Five of these form the outlets of a rack socket strip: 50,000 a year. Sizes in mm: x, y from the socket's centre, z from the strip's underside.

- SN 441011 type 23: recess 36.5 or longer, 21 to 23 wide, 13 to 18 deep, 45-degree ends; pins 4 x 5 at x ±9.5 and at y 5. Flat plugs with flanks meeting 41.0 apart also seat.
- It slides into a channel, flush at z 44, pitch 43.5. Mouth 40 wide; ledges z 40.6 to 42, tips y ±17.25; rails, top z 36.1, with lips y 17.25 to 18.55 up to z 38.3; walls y ±20.6.
- Contact carrier below: middle up to z 26.8, side walls, y ±15.4, up to z 30; barbs 10 long, z 30 to 33, reach y ±16.3.
- Sprung clips end at z 19.2 (live, neutral) and 23.1 (earth), 2.5 to 3.0 either side of each pin's centre. A pulled plug must not lift them.
- 100 N any way; 125 °C ball test.

The ball test round the pin holes calls for PC V0. It is injection moulded, with two slides for the side grooves and the snap windows.

The recess is 41.5 mm over its sharp corners and 38.2 mm after the 4 mm radii. Its flanks still meet 41.1 mm apart at the drafted floor, so the largest flat plug has a nominal 0.1 mm to spare. It is 21.6 mm wide and 15.5 mm deep, with 1.7 mm walls.

A plug's push goes through the plate to the ledges. A pull goes through the runners under them, and toes behind the lips tie the channel's walls together under a side load.

Fingers beside the pin holes end about 0.35 mm above the clips: long ones for live and neutral, short ones for earth. They guide the pins and hold the clips down.

A loop on each skirt has a 10.6 x 3.6 mm window for the barb. The lip under the next plate is cut back in the middle, to clear the next recess.

The part in CadQuery (millimetres):

```python
"""Socket face."""

import cadquery as cq
from math import radians, sqrt, tan

SIZE = 44                                   # width and height, within 1U of IEC 60297
SOCKET = 43.5
DRAFT = 0.5
LEAN = tan(radians(DRAFT))
SKIN, RIB_T = 2, 1.2
DECK = SIZE - SKIN                          # underside of the face plates
WALL = 1.4
RIM_Y = 20
PLAY_Y, PLAY_Z, LEAD_IN = 0.25, 0.3, 0.5
FACE_Y = RIM_Y - PLAY_Y
SKIRT_IN, SKIRT_OUT = 15.5, 17
FOOT_Y, FOOT_TOP, FOOT_BOTTOM = 20.3, DECK - WALL - PLAY_Z, 38.6
TOE_IN, TOE_Z = 18.8, 36.4
SEAM = 0.2
SOCKET_GAP = 0.2
LAP, LAP_Y, LAP_TOP = 4, 14.6, DECK - 0.2   # a lip under the next plate keeps each seam shut
RECESS_L, RECESS_W, RECESS_DEPTH, RECESS_R = 41.5, 21.6, 15.5, 4    # length over the sharp corners; the flanks also take an EN 50075 Europlug
PIN_X, EARTH_Y = 19 / 2, 5
PIN_HOLE = (4.6, 5.6)
CUP_WALL = 1.7
RECESS_Z = SIZE - RECESS_DEPTH
CUP_Z = RECESS_Z - CUP_WALL
BARB_Z, BARB_H, BARB_L, BARB_Y = 30, 3, 10, 16.3    # snap between carrier and face
LOOP_Z, LOOP_L, BARB_PLAY = BARB_Z - 3.3, 26, 0.3
WINDOW_L, WINDOW_H = BARB_L + 2 * BARB_PLAY, BARB_H + 2 * BARB_PLAY
CLIP_W = 5
CLIP_ROOM = 15.1                            # from its seat to the fingers above it
BUS_T = 0.91
LANE_Z = 3.5                                # the live and neutral buses lie on the floor, under their clips' tails
SEAT_Z = LANE_Z + BUS_T                     # live and neutral grip 11.5 under the recess, past a pin's 10 mm sleeve
EARTH_Z = 8.3                               # the earth clip stands higher, makes first, and crosses 3.9 above the neutral bus


def mirrored(half):
    """A closed outline from its +y half."""
    return half + [(-y, z) for y, z in reversed(half)]


def skirt_y(z):
    """The drafted inside of a module's skirt."""
    return SKIRT_IN + (DECK - z) * LEAN


def module(length, ribs):
    """A face plate whose skirts run on the profile's ledges and hook behind the lips of its rails."""
    rib_pitch = (length - LAP - 0.5 - RIB_T) / (ribs - 1)
    runners = (                                     # runner, with a lead-in at each end
        cq.Workplane("YZ")
        .polyline([(SKIRT_OUT - 1, FOOT_TOP), (SKIRT_OUT - 1, FOOT_BOTTOM), (TOE_IN, FOOT_BOTTOM), (TOE_IN, TOE_Z),
                   (FOOT_Y, TOE_Z), (FOOT_Y, FOOT_TOP)])
        .close()
        .extrude(length / 2, both=True)
        .faces("|X").edges().chamfer(LEAD_IN)
        .mirror("XZ", union=True)
    )
    plate = (
        cq.Workplane("YZ")
        .polyline(mirrored([(SKIRT_IN, DECK), (skirt_y(FOOT_BOTTOM), FOOT_BOTTOM), (SKIRT_OUT, FOOT_BOTTOM),
                            (SKIRT_OUT, DECK), (FACE_Y, DECK), (FACE_Y, SIZE)]))
        .close()
        .extrude(length / 2, both=True)
        .edges(cq.selectors.BoxSelector((-1, -SKIRT_IN - 0.01, DECK - 0.01), (1, SKIRT_IN + 0.01, DECK + 0.01)))
        .fillet(0.8)
        .edges(">Z and |Y").chamfer(SEAM)
    )
    cross_ribs = (                                  # cross ribs carry a thumb's push and tie the skirts
        cq.Workplane("XY", origin=(0, 0, DECK))
        .pushPoints([((length - RIB_T) / 2 - i * rib_pitch, 0) for i in range(ribs)])
        .rect(RIB_T, 2 * SKIRT_IN + 1)
        .extrude(FOOT_BOTTOM - DECK, taper=DRAFT)
    )
    lap_l = LAP + RIB_T / 2
    lap = (                                         # lip on the last rib
        cq.Workplane("XY")
        .box(lap_l, 2 * LAP_Y, RIB_T)
        .edges(">X and >Z").chamfer(LEAD_IN)
        .translate((length / 2 + LAP - lap_l / 2, 0, LAP_TOP - RIB_T / 2))
    )
    return plate.union(runners).union(cross_ribs).union(lap)


def recess_outline(grow=0):
    length, width = RECESS_L + 2 * sqrt(2) * grow, RECESS_W + 2 * grow      # the flanks stand at 45 degrees
    flat = (length - width) / 2
    return (
        cq.Sketch()
        .polygon([(length / 2, 0), (flat, width / 2), (-flat, width / 2),
                  (-length / 2, 0), (-flat, -width / 2), (flat, -width / 2), (length / 2, 0)])
        .vertices().fillet(RECESS_R + grow)
        .reset()
    )


face = module(SOCKET - SOCKET_GAP, 4)
face = face.cut(                                    # the lip clears the next socket's cup
    cq.Workplane("XY", origin=(SOCKET, 0, DECK))
    .placeSketch(recess_outline(CUP_WALL + 0.4))
    .extrude(-SKIN)
)
face = face.union(
    cq.Workplane("XY", origin=(0, 0, DECK))
    .placeSketch(recess_outline(CUP_WALL))
    .extrude(CUP_Z - DECK, taper=DRAFT)
)
face = face.cut(
    cq.Workplane("XY", origin=(0, 0, SIZE))
    .placeSketch(recess_outline())
    .extrude(-RECESS_DEPTH, taper=DRAFT)
)
rim = face.faces(">Z").val().innerWires()[0]
face = face.newObject(rim.Edges()).fillet(0.4)

face = face.cut(                                    # live, neutral, earth
    cq.Workplane("XY", origin=(0, 0, CUP_Z))
    .pushPoints([(-PIN_X, 0), (PIN_X, 0), (0, EARTH_Y)])
    .rect(*PIN_HOLE)
    .extrude(CUP_WALL)
    .edges("|Z").fillet(0.5)
)
floor = face.faces(cq.selectors.NearestToPointSelector((0, 0, RECESS_Z))).val()
face = face.newObject([edge for hole in floor.innerWires() for edge in hole.Edges()]).chamfer(0.3)

for pins, seat in (([(-PIN_X, 0), (PIN_X, 0)], SEAT_Z), ([(0, EARTH_Y)], EARTH_Z)):
    finger_x = (PIN_HOLE[0] + 1.5) / 2
    face = face.union(                              # fingers guide the pins and keep the clips down
        cq.Workplane("XY", origin=(0, 0, CUP_Z))
        .pushPoints([(x + side * finger_x, y) for x, y in pins for side in (-1, 1)])
        .rect(1.5, CLIP_W)
        .extrude(seat + CLIP_ROOM - CUP_Z, taper=DRAFT)
    )

loop_y = (skirt_y(FOOT_BOTTOM) + SKIRT_OUT) / 2
face = face.union(                                  # a loop on each skirt takes the carrier's barb
    cq.Workplane("XY", origin=(0, 0, FOOT_BOTTOM))
    .pushPoints([(0, -loop_y), (0, loop_y)])
    .rect(LOOP_L, SKIRT_OUT - skirt_y(FOOT_BOTTOM))
    .extrude(LOOP_Z - FOOT_BOTTOM, taper=DRAFT)
)
face = face.cut(
    cq.Workplane("XY", origin=(0, 0, BARB_Z + BARB_H / 2))
    .pushPoints([(0, -BARB_Y), (0, BARB_Y)])
    .box(WINDOW_L, 3, WINDOW_H)
)

result = face
```
